- Lines the sliding half of a variable-speed V-belt pulley, so that it can move along its shaft while it turns with it.
- Shaft: steel, 13.98 mm, with a 5 mm wide key that reaches 9.0 mm from the axis.
- Pulley half: cast iron, bored 24.98 mm over 18 mm of length. Behind it, on one of the two pulleys, a ball bearing of 25 mm bore and 12 mm width must sit on the same piece.
- Travel about 16 mm, a little at a time, under 200 to 380 N of axial force. It must not tilt and jam.
- Torque through the key: up to 6.4 Nm.
- Up to about 3,400 rpm; belt dust; greased only at overhaul.
- 2,400 a year.

The piece slides on steel with little grease, which is bronze's work. Phosphor bronze also stands the key's pressure: 6.4 Nm at 8 mm is 800 N, on about 50 mm² of keyway flank, or 16 MPa.

Pulley half and bearing together need 18 + 12 = 30 mm of seat, so the bush is 30 mm long. That is more than twice its bore and keeps the pulley half square to the shaft.

The bore is 14.03 mm, a running fit. In its middle a groove 6 mm wide and 16.5 mm across is packed with grease. The keyway reaches 9.3 mm from the axis, clears the key's top by 0.3 mm and leaves 2.9 mm of wall at its corners.

Outside it is 25.01 mm, a press fit in the iron and in the bearing. Turning cuts outside, bore and groove in one chucking. The outside is ground on a mandrel after broaching, so it runs true to the bore.

The part in build123d (millimetres):

```python
"""Cone bush."""

import math
from build123d import *

Z = Vector(0, 0, 1)
POINT = math.tan(math.radians(20))  # height of a 140 degree drill point over its radius
EDGE = 0.5
PULLEY_BORE = 14
CONE_BUSH, GREASE_ROOM = (25.01, 0, 30), (16.5, 12, 18)  # bronze bush of a sliding cone, and its groove, which is packed with grease
KEY = 5
KEYWAY = KEY + 0.03


def facing(sketch, way):
    """The sketch's one face, looking that way."""
    face = sketch.face()
    return face if face.normal_at().dot(way) > 0 else -face


def outline(points, plane=Plane.XZ, radius=0):
    with BuildSketch(plane) as sketch:
        with BuildLine():
            Polyline(*points, close=True)
        make_face()
        if radius:
            fillet(sketch.vertices(), radius)
    return facing(sketch.sketch, plane.z_dir)


def oblong(a0, a1, b0, b1, plane, radius=0):
    return outline([(a0, b0), (a1, b0), (a1, b1), (a0, b1)], plane, radius)


def stepped(steps, edge=EDGE):
    """(radius, z) along a shaft of (diameter, from, to) steps, each outer corner chamfered."""
    points, sizes = [], [0, *(d for d, _, _ in steps), 0]
    for k, (d, z0, z1) in enumerate(steps):
        c0, c1 = (min(edge, max(d - other, 0) / 2) for other in (sizes[k], sizes[k + 2]))
        points += [(d / 2 - c0, z0), (d / 2, z0 + c0)][not c0:] + [(d / 2, z1 - c1), (d / 2 - c1, z1)][:1 + bool(c1)]
    return [p for p, q in zip(points, [None] + points) if q is None or math.dist(p, q) > 1e-6]


def spun(points, bore=0):
    """The half section of a turned piece from its outer contour."""
    return outline([(bore / 2, points[0][1]), *points, (bore / 2, points[-1][1])])


def along(places, way):
    return Locations(*[Plane(origin=p, z_dir=way).location for p in (places if isinstance(places, list) else [places])])


def bore(places, way, d, depth, lead=0.0, point=False):
    """Round holes from the places inward, with a lead-in chamfer and a drill's point if asked."""
    mouth = [(d / 2 + lead, 0), (d / 2, lead)] if lead else [(d / 2, 0)]
    with BuildPart(mode=Mode.PRIVATE) as tool:
        revolve(outline([(0, 0), *mouth, (d / 2, depth), (0, depth + point * POINT * d / 2)]), Axis.Z)
    with along(places, way):
        add(tool.part, mode=Mode.SUBTRACT)


def keyway(shaft, z0, z1):
    """DIN 6885 keyway in a hub."""
    extrude(oblong(0, shaft / 2 + 2.3, -KEYWAY / 2, KEYWAY / 2, Plane.XY.offset(z0)), amount=z1 - z0, mode=Mode.SUBTRACT)


with BuildPart() as bush:
    revolve(spun(stepped([CONE_BUSH])), Axis.Z)
    bore((0, 0, 0), Z, PULLEY_BORE + 0.03, CONE_BUSH[2], EDGE)
    bore((0, 0, GREASE_ROOM[1]), Z, GREASE_ROOM[0], GREASE_ROOM[2] - GREASE_ROOM[1])
    keyway(PULLEY_BORE, 0, CONE_BUSH[2])

result = bush.part
```
